Our conducting robot needs a left hand that reads as a human hand from the back of a hall. It doesn't grip: the baton is screwed on. Five a year, and the shape may change after the first concerts.

Measure down from the forearm's end face. A 16 mm spindle comes down the axis for 38 mm. It has an M4 cross thread at 24 mm, which we reach from the side away from the body. The forearm's face doesn't turn with the hand, so don't touch it.

With the arm hanging, the palm faces the body and the thumb points forward. The baton's M4 screw enters the palm about 100 mm down; baton and fittings weigh 0.2 kg. The wrist turns the hand with up to 2 N m. The shoulder and elbow motors carry the hand, so keep it light. White, indoor use.

Palm, four curled fingers and a thumb are one free-form body, and no joint has to move. At five a year a mould wouldn't pay, so it is printed from PA12 powder and painted white. A new shape then costs only a new file.

The palm begins 10 mm below the forearm's face and widens from the wrist to 92 mm. The longest finger reaches 193 mm. The fingers are about 20 mm thick where they start, so they can stand a knock.

To save weight the palm is hollow between 50 and 94 mm down, with walls of about 5 mm or more, except by the baton's insert: there the 9 mm recess in the palm leaves 3.2 mm to the hollow's lower edge. The spindle's socket is 16.3 mm wide and ends 38 mm down. A 10 mm hole goes on from its floor into the hollow, which lets the loose powder out.

One M4 screw enters from the back of the hand, its head sunk in an 8 mm hole. Nylon threads would wear as batons are changed, so the palm has a 5 mm hole for a heat-set M4 insert, 101 mm down, in solid material below the hollow.

CAD program (FreeCAD, mm):

```python
"""Left hand. The fingers point to -z, the thumb to -x, and the palm faces the body."""

import math
import FreeCAD as App
import Part
from FreeCAD import Vector

CLEAR = {3: 3.4, 4: 4.5, 5: 5.5, 6: 6.6, 8: 9.0}  # ISO 273 medium
STUB_D = 16
STUB_L = 38
HAND_SCREW = -24
PALM_Z, PALM_STEP = -10, 14
PALM = ((0, 0, 21, 19), (0, 0, 25, 21), (0, 0, 28, 21), (-1, 0, 37, 21), (-1, 0, 44, 20), (0, 0, 46, 19), (0, -1, 46, 17), (0, -2, 44, 14), (0, -3, 36, 7))  # x, y, half sizes
FINGERS, FINGER_R, FINGER_CURL, KNUCKLE_Z = ((-32.5, 185), (-11, 193), (11, 188), (32.5, 174)), 10.3, 20, -108  # x, reach
THUMB = ((-24, -5, -58, 17), (-54, -12, -84, 13.5), (-77, -15, -107, 11.5))  # x, y, z, radius
BATON = (0, -15, -101)  # M4 insert in the palm, to which a baton is screwed


def ellipse(x, y, z, a, b):
    """A level ellipse by its centre and half sizes, the longer one along x."""
    return Part.Wire([Part.Ellipse(Vector(x, y, z), a, b).toShape()])


def bore(d, depth, origin, way):
    """A flat-ended hole from a point along a direction."""
    return Part.makeCylinder(d / 2, depth, Vector(*origin), Vector(*way))


def phalanx(a, b):
    """A tapered bone with round ends between two (x, y, z, radius)."""
    way = Vector(*b[:3]) - Vector(*a[:3])
    lean, length = math.asin((a[3] - b[3]) / way.Length), way.Length

    def rim(r, z, angle):
        return Vector(r * math.cos(angle), 0, z + r * math.sin(angle))

    bottom, top = Vector(0, 0, -a[3]), Vector(0, 0, length + b[3])
    start, end = rim(a[3], 0, lean), rim(b[3], length, lean)
    profile = Part.Wire([
        Part.Arc(bottom, rim(a[3], 0, (lean - math.pi / 2) / 2), start).toShape(),
        Part.LineSegment(start, end).toShape(),
        Part.Arc(end, rim(b[3], length, (lean + math.pi / 2) / 2), top).toShape(),
        Part.LineSegment(top, bottom).toShape(),
    ])
    bone = Part.Face(profile).revolve(Vector(0, 0, 0), Vector(0, 0, 1), 360)
    bone.Placement = App.Placement(Vector(*a[:3]), App.Rotation(Vector(1, 0, 0), Vector(0, 0, 0), way, "ZXY"))
    return bone


def digit(joints):
    return [phalanx((*a[:3], a[3] - 0.6), b) for a, b in zip(joints, joints[1:])]


def right_hand():
    sections = [ellipse(x, y, PALM_Z - k * PALM_STEP, a, b) for k, (x, y, a, b) in enumerate(PALM)]
    hand = Part.makeLoft(sections, True, False, False, 8)
    bones = []
    for x, reach in FINGERS:
        run = reach - FINGER_R + 1 + KNUCKLE_Z
        bones += digit([(x, -2 - FINGER_CURL * t**2, KNUCKLE_Z - t * run, FINGER_R + 0.5 - 1.5 * t) for t in (0, 0.42, 0.74, 1)])
    bones += digit(THUMB)
    for bone in bones:
        hand = hand.fuse(bone)
    hand = hand.removeSplitter()
    cuts = [
        Part.makeLoft([ellipse(3, 0, -50, 24, 14), ellipse(2, -1, -94, 38, 12)], True),  # hollow palm
        bore(STUB_D + 0.3, STUB_L, (0, 0, 0), (0, 0, -1)),
        bore(10, 52, (0, 0, 0), (0, 0, -1)),  # lets the powder out
        bore(8, 16, (0, 30, HAND_SCREW), (0, -1, 0)),
        bore(CLEAR[4], 30, (0, 30, HAND_SCREW), (0, -1, 0)),
        bore(9, 5, BATON, (0, -1, 0)),
        bore(INSERT_D, INSERT_L + 3, BATON, (0, 1, 0)),
    ]
    for tool in cuts:
        hand = hand.cut(tool)
    return hand


INSERT_D = 5
INSERT_L = 6
side = -1

result = right_hand() if side > 0 else right_hand().mirror(Vector(0, 0, 0), Vector(0, 1, 0))
Part.show(result)
```
